Dust must not be carried along the raceways into a greased ball guide. Design the wiping element for its ends.

It lies flat between a moulded cover and a thin steel plate, which close to 0.8 mm on two bosses. These are 3.8 mm in diameter and stand at x = ±4.5 on the ball line, y = 0. The cover is 28.4 mm wide and reaches from y = -3.4 to 3.1.

The moving table passes round it, with inner sides at x = ±15 and a raceway in each. The raceways are arches about a ball centre at x = ±14.6: 1.5 mm away where the balls touch, with a grease groove at the apex, 0.6 mm wide and reaching 1.8 mm out. The cover and the plate reach into the raceways too, with round tongues that end 1.3 mm and 1.15 mm from the ball centre. The table's ceiling passes over them at y = 3.4.

The table moves 100 mm at up to 200 mm/s, both ways. Drag should stay around 1 N, since the drive has only 55 N. Mineral grease, 5 to 40 °C. Two per slide, 6,000 a year.

NBR withstands mineral grease, and compression moulding suits a flat piece with thin edges.

The sheet is 0.7 mm thick, which leaves 0.1 mm to spare between cover and plate. A rib on each face at x = ±12, 0.5 mm wide, 5 mm long and 0.15 mm high, makes it 1 mm thick there. Only these ribs are squeezed to 0.8 mm, which holds the sheet without slack. Holes of 3.9 mm fit over the bosses.

For a plain sheet of 1 mm, this squeeze would be too much. Rubber keeps its volume: 0.2 mm off some 160 mm² is 32 mm³, which escapes at a rim about 70 mm long and 0.8 mm high. If the plate stays flat, the rim would swell by about 0.6 mm on average. The table's ceiling is only 0.3 mm away, so the sheet would rub on it, and the lip would be pushed deeper into the raceway than reckoned below. The ribs displace only 1 mm³ in all, and the spare 0.1 mm over the sheet has room for some 16 mm³.

A full-thickness edge pressed into the raceway would be stiff, and its drag would vary strongly with tolerance. The thick part therefore stops at a radius of 0.7 mm about the ball centre. A tongue 0.3 mm thick continues to 1.6 mm, giving 0.9 mm of free length that bends. It overlaps the ball's contact line by 0.12 mm, since its rounded corners reach 1.62 mm there. Drag of about 1 N is an estimate to be tested.

The tongue lies at mid-thickness, so it bends alike in both directions of travel.

Only the raceways are wiped. The flat sides keep a 0.8 mm gap, and the grease groove stays open by about 0.2 mm at its apex.

The part in CadQuery (millimetres):

```python
"""Scraper lip."""

import cadquery as cq

BALL = 3
BALL_Y = 14.6
BALL_Z = 40.1
BLOCK_W = 28.4
SEAT_Z = 36.5
BLOCK_TOP = 43
CAP_SCREW_Y = 4.5
CAP_BOSS = 3.8
CAP_LOW, CAP_HIGH = SEAT_Z + 0.2 - BALL_Z, BLOCK_TOP + 0.2 - BALL_Z
LIP_T = 1  # over the ribs, which alone are squeezed
RIB_X, RIB_W, RIB_L, RIB_H = 12, 0.5, 5, 0.15
LIP_EDGE, LIP_FREE, LIP_PRELOAD = 0.3, 0.9, 0.1  # the thin edge that bends in the raceway


def tongues(gap, thickness):
    """A bar across the lip whose round ends reach into each raceway to within the gap."""
    r = BALL / 2 - gap
    return (
        cq.Workplane("XY", origin=(0, 0, LIP_T / 2))
        .box(2 * (BALL_Y + r), 2 * r, thickness)
        .edges("|Z")
        .fillet(r - 0.05)
    )


plate = cq.Workplane("XY", origin=(0, (CAP_LOW + CAP_HIGH) / 2, LIP_T / 2)).box(
    BLOCK_W, CAP_HIGH - CAP_LOW, LIP_T - 2 * RIB_H
)

# each stands out of both faces
ribs = (
    cq.Workplane("XY")
    .pushPoints([(-RIB_X, 0), (RIB_X, 0)])
    .rect(RIB_W, RIB_L)
    .extrude(LIP_T)
)

screw_holes = (
    cq.Workplane("XY")
    .pushPoints([(-CAP_SCREW_Y, 0), (CAP_SCREW_Y, 0)])
    .circle(CAP_BOSS / 2 + 0.05)
    .extrude(LIP_T)
)

result = (
    plate
    .union(tongues(LIP_FREE - LIP_PRELOAD, LIP_T - 2 * RIB_H))
    .union(ribs)
    .union(tongues(-LIP_PRELOAD, LIP_EDGE))
    .cut(screw_holes)
)
```
